For the suspension of a small indoor robot, 16,000 fixed journals a year are needed, on which a brass hub swings through 15°. The hub is bored 6.00 mm, is 11.08 mm long and 10 mm across at the end nearest the frame. An M4 screw, tightened to 1.5 N m, runs through the journal and a 12 mm washer at its free end into a 2 mm aluminium frame plate with a 4.2 mm hole. The hub must still turn freely with the screw tight. A wheel load of 28 N acts on the far side of the plate, 34 mm from the face that the journal stands on.

The screw has to be tight and the hub free, so the clamp must pass through the journal. Its body is 11.32 mm long against the hub's 11.08, which keeps 0.24 mm of end float whatever the torque. At 5.94 mm across it leaves 0.06 mm in the bore.

At 1.5 N m an M4 screw pulls with about 1.9 kN. With a 4.2 mm bore the wall is 0.87 mm and carries about 135 MPa, plus some 65 MPa of bending: easy for free-cutting steel, turned from bar and nickel plated against rust.

The aluminium plate couldn't take that on the bare end, where clamp and bending add up to about its yield. A collar 12 mm across and 1.5 mm thick spreads the clamp to about 21 MPa. Its other face is the hub's thrust face.

CAD program (FreeCAD, mm):

```python
"""Pivot bush."""

import FreeCAD as App
import Part
from FreeCAD import Vector

M4_CLOSE = 4.2
LEAD_IN = 0.3
WALL_IN = 80
ARM_OUT = 71.5
ARM_T = 4
ARM_IN = ARM_OUT - ARM_T
BUSH_D, BUSH_COLLAR, BUSH_PLAY, ARM_FLOAT = 6, (12, 1.5), 0.06, 0.24
HUB_PROUD = 0.2
HUB_OUT, HUB_IN = WALL_IN - BUSH_COLLAR[1] - ARM_FLOAT / 2, ARM_IN - HUB_PROUD


def sleeve(steps, bore, edge):
    """A turned tube, from z = 0 up through steps of (diameter, length), its ends broken by edge."""
    z = 0
    cylinders = []
    for d, length in steps:
        cylinders.append(Part.makeCylinder(d / 2, length, Vector(0, 0, z)))
        z += length
    tube = cylinders[0].multiFuse(cylinders[1:]).removeSplitter()
    ends = [e for e in tube.Edges
            if abs(e.CenterOfMass.z) < 1e-4 or abs(e.CenterOfMass.z - z) < 1e-4]
    tube = tube.makeChamfer(edge, ends)
    return tube.cut(Part.makeCylinder(bore / 2, z + 2, Vector(0, 0, -1)))


PIVOT_BUSH = [BUSH_COLLAR, (BUSH_D - BUSH_PLAY, HUB_OUT - HUB_IN + ARM_FLOAT)], M4_CLOSE, LEAD_IN

result = sleeve(*PIVOT_BUSH)
Part.show(result)
```
